Each side of a small quadcopter stands on one tubular leg. This part joins that leg to the underside of the hub's lower plate, and the leg must come out for replacement.

Datum: the point where the leg's axis meets the plate's underside, x outboard, y forward. The leg is a 16 mm carbon tube, leaning outward 18° from upright. Its upper end lies 5.4 mm down the axis from the datum. M3 screws come down through the plate at x -5 and 11, y ±13.5. The plate's edge is at x 16. A 10 mm rail runs along y, at x -15.6 and 11 mm below the plate.

A bad landing puts 52 N upward on the skid, 161 mm down the leg and up to 113 mm ahead of it or behind. We build 40 a year, for indoor use.

The landing gives a fore-and-aft moment of 52 × 113 = 5.9 N m. Across screws 27 mm apart that is 218 N, or 109 N on each of two. The skid also stands 50 mm outboard: about the flange's outer edge, this adds 52 × 35 / 20 = 91 N, shared by the two inner screws. A 5 mm flange, 24 x 36 mm, carries four M3 inserts for them.

At 40 a year the slanted bore and flat flange are best printed as one piece in PA12 powder.

The bore is 16.25 mm, so the tube slides in, and a 0.5 mm chamfer leads it. The tube is gripped over 14 mm. A 1.2 mm slit divides the sleeve below the flange into an inner and an outer half. Ears on both sides take M3 pinch screws at y ±14, so the halves close evenly and the leg is not drilled. The sleeve's wall is 2.1 mm, which leaves about 3 mm to the rail. The grip in nylon should be proved by a landing test.

The part in build123d (millimetres):

```python
"""Leg socket. Its origin is where the leg's axis meets the plate's underside."""

import math
from build123d import *

POWER_Z = 163
SKID_Z = 9.5
LEG_LEAN = 18
LEG_D, LEG_L, LEG_START = 16, 150, 6
M3_CLEAR = 3.4
INSERT_D = 4
INSERT_HOLE = 5
LEG_SPAN = (POWER_Z - SKID_Z) / math.cos(math.radians(LEG_LEAN))
CLAMP_D, CLAMP_PLAY, EAR_T, EAR_Y, EAR_R, SLIT = 20.5, 0.25, 7, 14, 3.8, 1.2
SOCKET_L, SOCKET_PINCH, FLANGE, FLANGE_X = 19.5, 15, (24, 35, 5), 3
SOCKET_HOLES = [(FLANGE_X + x, y) for x in (-8, 8) for y in (-13.5, 13.5)]
ON_FLOOR = (Align.CENTER, Align.CENTER, Align.MIN)
HANGING = (Align.CENTER, Align.CENTER, Align.MAX)

down = Plane(Rot(0, -LEG_LEAN, 0))
with BuildPart() as socket:
    with BuildSketch(down.offset(FLANGE[2])):
        Circle(CLAMP_D / 2)
        RectangleRounded(EAR_T, 2 * (EAR_Y + EAR_R), 1)
    extrude(amount=-SOCKET_L - FLANGE[2])
    split(bisect_by=Plane.XY.offset(-1), keep=Keep.BOTTOM)
    with BuildSketch():
        with Locations((FLANGE_X, 0)):
            RectangleRounded(FLANGE[0], FLANGE[1] + 1, 4)
    extrude(amount=-FLANGE[2])
    with BuildSketch(down.offset(LEG_START + LEG_L - LEG_SPAN)):
        Circle((LEG_D + CLAMP_PLAY) / 2)
    extrude(amount=-SOCKET_L, mode=Mode.SUBTRACT)
    with BuildSketch(down.offset(-FLANGE[2] - 1.5)):
        Rectangle(SLIT, 2 * FLANGE[1])
    extrude(amount=-SOCKET_L, mode=Mode.SUBTRACT)
    with Locations(down):
        with Locations(*[(0, side * EAR_Y, -SOCKET_PINCH) for side in (-1, 1)]):
            Cylinder(M3_CLEAR / 2, EAR_T + 1, rotation=(0, 90, 0), mode=Mode.SUBTRACT)
        with Locations((0, 0, -SOCKET_L)):
            Cone(LEG_D / 2 + 0.6, LEG_D / 2 - 0.4, 1, align=ON_FLOOR, mode=Mode.SUBTRACT)
    with Locations(*SOCKET_HOLES):
        Cylinder(INSERT_D / 2, INSERT_HOLE, align=HANGING, mode=Mode.SUBTRACT)

result = socket.part
```
